- A fixed axle on which a belt's idler pulley turns. Yearly need: 300.
- Positions are along the axle from its middle, in mm.
- Two ball bearings, bore 10, width 8, have their inner faces at ±4. The inner rings stand still.
- A spacer, 7 long and bored 9.97, is pressed on outside each bearing. Its force must not pass through the balls.
- The housing's pocket has walls at ±20.5. Beyond them are horizontal grooves, 8.4 high, ending at ±29.7, along which the axle slides to tension the belt. It must not turn.
- One M5 screw at each side, at ±22, pulls the axle along the grooves.
- Belt pull: 400 N at rest, 770 N at most, shared by both bearings.

At worst each screw pulls 385 N, 14 mm outside its bearing's centre: 5.4 N m. At the weakest bent section, a 9.6 mm relief, that gives 5,390/87 = 62 MPa, easy for C45.

A collar, 12.5 × 8 mm, fills the space between the inner rings. Pressing on the spacers then pushes ring against collar, not through the balls. The bar is bought at the collar's diameter, so the collar needs no turning. The seats are ground to 9.99 mm for a sliding fit, with reliefs 1.1 mm wide for the wheel.

The ends, 52 mm apart, carry flats 8.2 mm across that slide in the grooves and stop rotation. The flats start at ±20.3, so their shoulders centre the axle between the pocket's walls with 0.2 mm of play a side. The M5 threads cross the full 10 mm, parallel to the flats, and leave 1.6 mm of steel above and below.

The model, in FreeCAD:

```python
"""Idler axle. The flats slide in the block's grooves, their shoulders between the pocket's walls; the tension screws draw on the cross threads.
Both inner rings bear on its collar, so that the pressed spacers put no load on the balls.
z runs along the axle from its middle; y is vertical in the housing."""

import FreeCAD as App
import Part
from FreeCAD import Vector

LEAD_IN = 0.5
PULLEY_W = 32
IDLER_BEARING = (10, 26, 8, 15.1, 15.7)
PRESS = 0.01
AXLE_D = IDLER_BEARING[0] - PRESS           # g6: its inner rings stand still and slide on
IDLER_INSET = 4                             # of the bearings, from the pulley's end faces
IDLER_X = PULLEY_W / 2 - IDLER_INSET
AXLE_L, AXLE_FLATS, AXLE_ROUND, TENSION_X = 52, 8.2, 40.6, 22
AXLE_COLLAR_D, AXLE_COLLAR_L = 12.5, 2 * (IDLER_X - IDLER_BEARING[2])   # between the inner rings
AXLE_RELIEF_D, AXLE_RELIEF_W = 9.6, 1.1     # for the grinding wheel, at the collar
BOTH = (-1, 1)
X = Vector(1, 0, 0)


def cylinder(d, length):
    """A cylinder along z, centred on the origin."""
    return Part.makeCylinder(d / 2, length, Vector(0, 0, -length / 2))


axle = cylinder(AXLE_D, AXLE_L)
axle = axle.makeChamfer(LEAD_IN, [e for e in axle.Edges if isinstance(e.Curve, Part.Circle)])

relief_l = AXLE_COLLAR_L + 2 * AXLE_RELIEF_W
relief = cylinder(AXLE_COLLAR_D, relief_l).cut(cylinder(AXLE_RELIEF_D, relief_l))
axle = axle.cut(relief)
axle = axle.fuse(cylinder(AXLE_COLLAR_D, AXLE_COLLAR_L)).removeSplitter()

flat_l = (AXLE_L - AXLE_ROUND) / 2
for i in BOTH:
    for k in BOTH:
        centre = Vector(0, i * (AXLE_FLATS / 2 + 1), k * (AXLE_ROUND + AXLE_L) / 4)
        axle = axle.cut(Part.makeBox(AXLE_L, 2, flat_l, centre - Vector(AXLE_L / 2, 1, flat_l / 2)))

for k in BOTH:
    start = Vector(-IDLER_BEARING[0], 0, k * TENSION_X)
    axle = axle.cut(Part.makeCylinder(5 / 2, 2 * IDLER_BEARING[0], start, X))

result = axle.removeSplitter()
Part.show(result)
```
